This arm carries a hip drive's torque down to a thigh link; 240 a year, the same piece left and right. Datum: hip axis at the drive's flange; y up, z outward.

- Flange at z 0: six M4 screws on radius 15, every 60 degrees from 0; 3 mm dowels at 30 and 150 degrees.
- Bearing inner ring, 40 bore, starts at z 2 and must be clamped from here. The housing face at z 0.6, with a 47 opening, needs a seal.
- The covers leave a slot from z -7.1 to 0.7, out to 53 from the axis straight below it, and to 63 at their lower corners, which the arm passes at about 40 degrees of forward swing.
- Buffers, 16 long, meet the arm's edges 38 from the axis, 28 apart.
- A sensor reads a 6 x 2.5 magnet on the axis, on the wearer's side.
- Link: fork 36 wide on a 5.96 pin, 82 below the axis, running fore and aft; 18 between its ears, less two 1 mm bush flanges. Flats on the ears, 6.5 from the pin, should stop at 90 degrees out and 35 in.
- Loads: 18 N m; 67 N at 270 below the axis.

The slot in the covers sets the thickness: 6 mm leaves 1.1 and 0.7 mm beside the arm. The buffers set the width, 28.

The weakest place inside the pod is at a slot 12 mm wide. There the moment is up to 67 N x 236 mm = 15.8 N m on about 720 mm³, or 22 MPa. 7075 is chosen more for its hard edges and threads than for this stress.

A collar 2 mm high clamps the bearing's inner ring. Round it a groove 1 mm deep takes an X-ring of 1.78 cord, which the housing squeezes to 1.6.

Outside the pod the arm thickens to a 12 mm knuckle, 15.8 wide, which leaves 0.2 of play between the bush flanges. The pin is held by an M3 set screw. Shoulders 6.5 above the pin meet the flats of the link's ears and end its swing.

Dowel holes are 0.03 over size, so the arm goes on by hand. The outline is symmetrical, and one piece serves both hips.

Between the slot and the knuckle the arm is left solid. A 10 mm hole there, 51 to 61 from the axis, would save only 1.3 g. It would be open when the wearer sits, and slide wholly under the covers' lower corner, 63 out, as the leg swings down. A fingertip in it would be sheared.

CAD program (CadQuery, mm):

```python
"""Output arm."""

import cadquery as cq
from math import cos, radians, sin

HINGE_DROP = 82
GLUE = 0.1
SLIP = 0.04
LEAD_IN = 0.4
CLEAR = {2: 2.2, 2.2: 2.4, 3: 3.4, 4: 4.5, 5: 5.5}           # clearance holes
PLANETS = 3
PLANET_ANGLES = [90 + 360 / PLANETS * k for k in range(PLANETS)]
OUT_BORE = 40
OUT_Z = 2
OUT_SHOULDER = 43.5
COLLAR_BORE = OUT_BORE + 0.2
SEAL_GROOVE = (47.2, 51.4, 1)
OUT_SCREW_R = 15
OUT_SCREW_TURN = 30
DOWEL_D = 3
DOWEL_PLAY = 0.03                                    # the dowels are pressed into the bare carrier, and the arm slips over them by hand
MAGNET_D = 6
ARM_T, ARM_W, ARM_HUB = 6, 28, 54
ARM_SLOT_W, ARM_SLOT = 12, (34, 41)                  # no finger-wide hole lies farther out: the covers' corners would shear a fingertip in it
ARM_FLARE, ARM_CREASE = (49, 57), (66, 71)           # where it widens, and where it thickens to the knuckle, outside the pod
FORK_W, TONGUE_W, KNUCKLE_R, SHOULDER = 36, 15.8, 6, 6.5
HINGE_D = 6
PIN_SEAT, GRUB = HINGE_D - SLIP / 2, (3, 3)          # the pin is pushed into its seat by hand, and a set screw holds it
PIN_LEAD_IN = 0.25
RELIEF_D = 3.2


def polar(r, angle):
    return (r * cos(radians(angle)), r * sin(radians(angle)))


OUT_SCREWS = [polar(OUT_SCREW_R, a + s * OUT_SCREW_TURN) for a in PLANET_ANGLES for s in (1, -1)]
DOWELS = [polar(OUT_SCREW_R, a + 60) for a in (PLANET_ANGLES[0], PLANET_ANGLES[2])]
ARM_COUNTERBORE, MAGNET_SEAT = 3, 0.8

shoulder = SHOULDER - HINGE_DROP
underside = cq.Workplane("XY").workplane(offset=-ARM_T)

# the plan; the tongue runs past the knuckle, which the side view then rounds
right = [
    (ARM_W / 2, 0),
    (ARM_W / 2, -ARM_FLARE[0]),
    (FORK_W / 2, -ARM_FLARE[1]),
    (FORK_W / 2, shoulder),
    (TONGUE_W / 2, shoulder),
    (TONGUE_W / 2, -HINGE_DROP - KNUCKLE_R - 1),
]
left = [(-x, y) for x, y in reversed(right)]
plan = (
    underside.polyline(right + left).close().extrude(2 * ARM_T)
    .edges("|Z").filter(lambda e: -ARM_FLARE[1] - 1 < e.Center().y < -ARM_FLARE[0] + 1).fillet(12)
    .edges("|Z").filter(lambda e: abs(e.Center().x) > FORK_W / 2 - 1 and e.Center().y < shoulder + 1).fillet(2.5)
    .union(underside.circle(ARM_HUB / 2).extrude(2 * ARM_T))
    .edges("|Z").filter(lambda e: -ARM_HUB / 2 < e.Center().y < -1).fillet(6)
)

# the side view
side = (
    cq.Workplane("YZ")
    .moveTo(ARM_HUB, -ARM_T)
    .lineTo(ARM_HUB, 0)
    .lineTo(-ARM_CREASE[0], 0)
    .lineTo(-ARM_CREASE[1], KNUCKLE_R)
    .lineTo(-HINGE_DROP, KNUCKLE_R)
    .threePointArc((-HINGE_DROP - KNUCKLE_R, 0), (-HINGE_DROP, -KNUCKLE_R))
    .close()
    .extrude(FORK_W, both=True)
    .edges(cq.selectors.NearestToPointSelector((0, -ARM_CREASE[0], 0))).fillet(2)
)
arm = plan.intersect(side)

# this collar clamps the bearing's inner ring, and the dowels place the arm
arm = arm.union(cq.Workplane("XY").circle(OUT_SHOULDER / 2).circle(COLLAR_BORE / 2).extrude(OUT_Z))
arm = arm.cut(cq.Workplane("XY").circle(SEAL_GROOVE[1] / 2).circle(SEAL_GROOVE[0] / 2).extrude(-SEAL_GROOVE[2]))
arm = arm.cut(
    underside.pushPoints([(0, -sum(ARM_SLOT) / 2)])
    .slot2D(ARM_SLOT[1] - ARM_SLOT[0] + ARM_SLOT_W, ARM_SLOT_W, 90)
    .extrude(ARM_T)
)
arm = arm.cut(underside.pushPoints(OUT_SCREWS).circle(CLEAR[4] / 2).extrude(ARM_T))
arm = arm.cut(underside.pushPoints(OUT_SCREWS).circle(8 / 2).extrude(ARM_COUNTERBORE))
arm = arm.cut(underside.pushPoints(DOWELS).circle((DOWEL_D + DOWEL_PLAY) / 2).extrude(ARM_T))
arm = arm.cut(underside.circle((MAGNET_D + GLUE) / 2).extrude(MAGNET_SEAT))

# room for the bushes' flanges
arm = arm.cut(
    underside.pushPoints([(s * (TONGUE_W + RELIEF_D) / 2, shoulder) for s in (1, -1)])
    .circle(RELIEF_D / 2)
    .extrude(2 * ARM_T)
)

# the pin's seat, through the tongue, with a lead-in at each end
arm = arm.cut(
    cq.Workplane("XY", origin=(0, -HINGE_DROP, 0))
    .polyline([
        (-TONGUE_W / 2, 0),
        (-TONGUE_W / 2, PIN_SEAT / 2 + PIN_LEAD_IN),
        (-TONGUE_W / 2 + PIN_LEAD_IN, PIN_SEAT / 2),
        (TONGUE_W / 2 - PIN_LEAD_IN, PIN_SEAT / 2),
        (TONGUE_W / 2, PIN_SEAT / 2 + PIN_LEAD_IN),
        (TONGUE_W / 2, 0),
    ])
    .close()
    .revolve(360, (0, 0, 0), (1, 0, 0))
)
arm = arm.cut(underside.pushPoints([(0, -HINGE_DROP)]).circle(GRUB[0] / 2).extrude(ARM_T))

# the knuckle's edges lead the fork on
arm = arm.cut(
    cq.Workplane("XZ", origin=(0, -HINGE_DROP, 0))
    .pushPoints([(s * TONGUE_W / 2, KNUCKLE_R) for s in (1, -1)])
    .polygon(4, 2 * LEAD_IN)
    .revolve(180, (0, 0, 0), (1, 0, 0))
)

result = arm
```
